Two mains-powered supplies, 350 W each and 115 mm high, stand side by side in an open aluminium tray, and air must pass from end to end without letting a finger in. This part closes one end of the tray; 2,000 are needed a year. From the inner corner between front lip and floor, the back wall's inner face is 128 mm away and rises 163 mm. The tray's bends have an inner radius of 2 mm. A clear cover passes 2 mm in front of the lip's inner face and 167 mm above the floor. An M20 cable gland goes through the end 34 mm from the front and 136 mm up.

The end must be open to air, closed to fingers and stiff enough for a cable gland. I use 2 mm 5052-H32, laser cut and welded into the tray, so it shares the tray's earth.

It fills the full 128 × 163 mm, which leaves gaps of only 2 and 4 mm to the cover. Its corners have a 2.5 mm radius to clear the tray's 2 mm bend.

Nine upright slots, 4 × 80 mm at a pitch of 12, face the supplies from 23 to 103 mm above the floor. A 12 mm finger can't enter a 4 mm slot. Together they open 28 cm² at each end; whether that cools both supplies at full load is to be tested. The webs between them are 8 mm wide. The gland's Ø20.2 hole sits above the slots in solid sheet, and above the supplies, so its nut can be reached.

The model, in CadQuery:

```python
"""Tray end. Its slots let the supplies' air through, but no finger.

x runs from the front lip to the back wall, y upward. The origin is at the middle of the lip's thickness
and the floor's underside, so the inner corner between lip and floor is at (1, 2).
"""

import cadquery as cq

TRAY = (276, 130, 165)
TRAY_SHEET = 2
TRAY_GLAND, TRAY_VENT, TRAY_VENT_PITCH = (35, 138), (4, 80), 12  # in the tray's ends

BEND = 2

front, back = TRAY_SHEET / 2, TRAY[1] - TRAY_SHEET / 2

plate = (
    cq.Workplane("XY", origin=(front, TRAY_SHEET, 0))
    .box(back - front, TRAY[2] - TRAY_SHEET, TRAY_SHEET, centered=False)
    .edges("|Z")
    .fillet(BEND + 0.5)
)
gland = cq.Workplane("XY").moveTo(*TRAY_GLAND).circle(10.1).extrude(TRAY_SHEET)
vents = (
    cq.Workplane("XY", origin=(TRAY[1] / 2, 65, 0))
    .rarray(TRAY_VENT_PITCH, 1, 9, 1)
    .slot2D(*TRAY_VENT[::-1], 90)
    .extrude(TRAY_SHEET)
)

result = plate.cut(gland).cut(vents)
```
